- Closes the battery bay on top of a hand-launched 600 mm flying wing; lifted off by hand at every battery change. Every gram counts.
- Datum: centreline (x), nose joint (y aft), chord plane (z up), in mm.
- Body opening: flat ledge at z 7.5, 95 wide, y 18 to 123. Its rear wall leans aft by 18°.
- Ledge magnets, 6 × 2, flush at x ±39.5, y 35 and 107.
- The outside continues the body's skin: crown at z 30.5 (y 21), 32.5 (y 63) and 30 (y 127).
- Plugs and wires below rise to z 15.
- A separate grip blade, 14 × 1.6, comes up from inside at y 117. Its 18 × 7 foot bears at z 26.5.
- Cooling air must enter here.
- Suction at 70 km/h: about 2.3 N.
- 10,000 a year.

The hatch must be light, take knocks and find its seat without looking, so it is a shell of moulded bead foam, about 5 mm thick over the crown. The hollow clears the wiring at z 15.

Four 6 mm magnet seats, 2 mm deep, face those in the ledge. Suction asks only 0.6 N of each pair. A gap of 0.35 mm all round lets the hatch drop in, and its rear edge leans aft with the body's wall and guides it.

The air inlet widens from 5.6 to 15 mm while its floor sinks into the skin. It ends in an opening 15 mm wide, 14 mm at its roof, and 5.5 mm high. Cavity and core shut on each other there, so it needs no slide.

The grip passes through a slit, and its foot sits in a recess under 4 mm of foam. Pulling therefore presses the foot against the foam instead of peeling glue. The leaning rear face overhangs, so the mould parts along the top skin behind it.

The model, in CadQuery:

```python
"""Hatch."""

import math
import cadquery as cq

FIT = 0.1  # glue line round what is let into the foam
TAIL_Y = 170
POD_TOP = [(0, 42.5, 26.5), (21, 46, 30.5), (42, 46.5, 32), (63, 44.5, 32.5), (84, 40, 32.5), (105, 33.5, 31.5), (127, 27, 30), (148, 23.5, 28.5), (TAIL_Y, 21, 27)]
POD_FULLNESS = 2.5  # 2 would be an ellipse
POD_BLEND = 4
MAGNET_T = 2
STATIONS = (0.012, 0.05, 0.12, 0.21, 0.32, 0.45, 0.6, 0.76, 0.9)
ROOT_FOIL = (0.3, 0.49, 0.68, 0.85, 0.98, 1, 0.86, 0.56, 0.23)
TRAILING_EDGE = 3  # the thinnest free edge that the beads fill
ROOT = ((59.5, 7, 0), (49.8, 166, 0), 17.4, 13.5, ROOT_FOIL)
HATCH_HALF = 47.2
HATCH_FRONT = [(0, 18.5), (20, 19), (33, 21), (HATCH_HALF, 29.5)]
HATCH_REAR, HATCH_SLOPE = 123, 18  # the rear edge on the ledge; it leans aft, and guides the hatch into its seat
LEDGE_Z = 7.5
HATCH_ROOM = [(17, 28, 24.5), (45, 36, 27.5), (66, 39, 28), (87, 35.5, 28), (108, 29, 26), (131, 22, 24.5)]
HATCH_MAGNET_D = 6
HATCH_MAGNETS = [(s * 39.5, y) for s in (1, -1) for y in (35, 107)]
INLET = [(2.8, 30), (6.3, 42), (7.5, 55)]  # half width, y
INLET_FLOOR, INLET_ROOF = (31, 23.5), 29
HANDLE_Y = (110, 124)
HANDLE_T = 1.6
HANDLE_SEAT = 26.5
HANDLE_FOOT = (18, 7)
VENT_D, VENT_HEIGHT = 4, 0.25
BODY_VENTS = [(43, 157.5), (30, 159.5), (36, 148), (45, 133.5), (33, 135), (52.3, 39), (52.5, 17), (40, 109), (24.5, 75), (18, 114), (14, 162), (14.5, 134.5), (34, 11.5),
              (42, 77), (50.2, 104), (21, 49), (23, 34)]


def skin_point(lead, trail, height, station, share):
    """A point of an aerofoil's top skin, or of its underside if height is negative."""
    lead, trail = cq.Vector(lead), cq.Vector(trail)
    return lead + (trail - lead) * station + cq.Vector(0, 0, height * share + math.copysign(station * TRAILING_EDGE / 2, height))


def oval(y, half, height):
    """A section of the pod at y; its curve starts and ends at the bottom."""
    points = []
    for k in range(24):
        c, s = math.cos(math.radians(-90 + 15 * k)), math.sin(math.radians(-90 + 15 * k))
        r = (abs(c) ** POD_FULLNESS + abs(s) ** POD_FULLNESS) ** (-1 / POD_FULLNESS)
        points.append(cq.Vector(half * r * c, y, height * r * s))
    return cq.Wire.assembleEdges([cq.Edge.makeSpline(points, periodic=True, parameters=list(range(25)))])


def aerofoil(lead, trail, height, depth, foil):
    """A wing section: one curve from the trailing edge round the nose and back, and a blunt edge."""
    top, under = ([skin_point(lead, trail, h, s, f) for s, f in zip((*STATIONS, 1), (*foil, 0))] for h in (height, -depth))
    points = top[::-1] + [cq.Vector(lead)] + under
    steps = [math.sqrt(s) for s in (*STATIONS, 1)]
    curve = cq.Edge.makeSpline(points, parameters=[-s for s in steps[::-1]] + [0] + steps)
    return cq.Wire.assembleEdges([curve, cq.Edge.makeLine(points[-1], points[0])])


def block(x, y, z):
    """A box between two values on each axis."""
    return cq.Workplane("XY", origin=(x[0], y[0], z[0])).box(x[1] - x[0], y[1] - y[0], z[1] - z[0], centered=False)


def vent_marks(skin, spots):
    """The low round pips on the skin above the spots."""
    marks = []
    for x, y in spots:
        inside = cq.Edge.makeLine(cq.Vector(x, y, 1), cq.Vector(x, y, 100)).intersect(skin)
        point = cq.Vector(x, y, max(v.Z for v in inside.Vertices()))
        tip = cq.Vertex.makeVertex(*point.toTuple())
        normal = min(skin.Faces(), key=lambda f: f.distance(tip)).normalAt(point)
        marks.append(cq.Solid.makeCylinder(VENT_D / 2, 0.8 + VENT_HEIGHT, point - normal * 0.8, normal))
    return cq.Workplane("XY").newObject(marks)


def half_body():
    """The pod and the wing stub, blended, above the chord plane."""
    pod = cq.Solid.makeLoft([oval(*row) for row in POD_TOP])
    wing = cq.Solid.makeLoft([aerofoil(*[(side * x, y, z) for x, y, z in ROOT[:2]], *ROOT[2:]) for side in (-1, 1)], True)
    return (
        cq.Workplane(obj=pod)
        .union(cq.Workplane(obj=wing))
        .intersect(block((-100, 100), (-20, TAIL_Y + 20), (0, 100)))
        .edges()
        .filter(lambda e: e.Length() > 120 and 20 < abs(e.Center().x) < 48 and abs(e.Center().z) > 3)
        .fillet(POD_BLEND)
    )


def top_skin():
    skin = half_body()
    return skin.union(vent_marks(skin.val(), [(s * x, y) for x, y in BODY_VENTS for s in (1, -1)] + [(0, 91)]))


def hatch_front(radius):
    """The front edge of the hatch's outline, with a round corner at each end."""
    points = [cq.Vector(s * x, y, 0) for s, part in ((-1, HATCH_FRONT[:0:-1]), (1, HATCH_FRONT)) for x, y in part]
    curve = cq.Edge.makeSpline(points)
    low, high = 0.5, 1.0
    for _ in range(50):  # find where the corner's arc leaves the curve
        share = (low + high) / 2
        if curve.positionAt(share).x - radius * curve.tangentAt(share).y < HATCH_HALF - radius:
            low = share
        else:
            high = share
    left, right, way = curve.positionAt(1 - share), curve.positionAt(share), curve.tangentAt(share)
    side_y = right.y + radius * way.x
    return [
        cq.Edge.makeTangentArc(cq.Vector(-HATCH_HALF, side_y, 0), cq.Vector(0, -1, 0), left),
        curve.trim(curve.paramAt(1 - share), curve.paramAt(share)),
        cq.Edge.makeTangentArc(right, way, cq.Vector(HATCH_HALF, side_y, 0)),
    ], side_y


def hatch_space():
    """All that lies over the ledge inside the hatch's outline."""
    radius = 2.5
    front, side_y = hatch_front(radius)
    outlines = []
    for rise in (0, 40):
        rear = HATCH_REAR + rise * math.tan(math.radians(HATCH_SLOPE))
        corners = [cq.Vector(x, y, 0) for x, y in ((HATCH_HALF, side_y), (HATCH_HALF, rear), (-HATCH_HALF, rear), (-HATCH_HALF, side_y))]
        sides = [cq.Edge.makeLine(a, b) for a, b in zip(corners, corners[1:])]
        outline = cq.Wire.assembleEdges(front + sides).translate(cq.Vector(0, 0, LEDGE_Z + rise))
        face = cq.Face.makeFromWires(outline)
        outlines.append(face.fillet2D(radius, [v for v in face.Vertices() if v.Y > HATCH_REAR - 1]).outerWire())
    return cq.Workplane(obj=cq.Solid.makeLoft(outlines, True))


def magnet_seats(z0, z1):
    return cq.Workplane("XY", origin=(0, 0, z0)).pushPoints(HATCH_MAGNETS).circle(HATCH_MAGNET_D / 2 + FIT / 2).extrude(z1 - z0)


def hatch_from_above():
    (x0, y0), (xm, ym), (x1, y1) = INLET
    over_floor = (
        cq.Workplane("YZ")
        .polyline([(y0, INLET_FLOOR[0]), (y1, INLET_FLOOR[1]), (y1, 40), (y0, 40)])
        .close()
        .extrude(x1 + 5, both=True)
    )
    inlet = (
        cq.Workplane("XY", origin=(0, 0, 20))
        .moveTo(x0, y0)
        .threePointArc((xm, ym), (x1, y1))
        .lineTo(-x1, y1)
        .threePointArc((-xm, ym), (-x0, y0))
        .close()
        .extrude(20)
        .intersect(over_floor)
    )
    return [inlet]


def hatch_from_below():
    half, lip = INLET[-1]
    hollow = cq.Workplane(obj=cq.Solid.makeLoft([oval(*row) for row in HATCH_ROOM])).cut(
        block((-half - 3.5, half + 3.5), (HATCH_ROOM[0][0] - 1, lip), (INLET_FLOOR[1] - 3.5, 40))  # floor of the inlet
    )
    throat = block((-half + 0.5, half - 0.5), (lip, lip + 14), (10, INLET_ROOF))
    along, across = (size / 2 + FIT for size in HANDLE_FOOT)
    handle_foot = block((-across, across), (-along, along), (10, HANDLE_SEAT)).translate((0, sum(HANDLE_Y) / 2, 0))
    handle_slit = block((-HANDLE_T / 2 - FIT / 2, HANDLE_T / 2 + FIT / 2), (HANDLE_Y[0] - FIT, HANDLE_Y[1] + FIT), (10, 36))
    return [hollow, throat, handle_foot, handle_slit, magnet_seats(LEDGE_Z - 1, LEDGE_Z + MAGNET_T)]


hatch = top_skin().intersect(hatch_space())
for cutter in hatch_from_above() + hatch_from_below():
    hatch = hatch.cut(cutter)

result = hatch
```
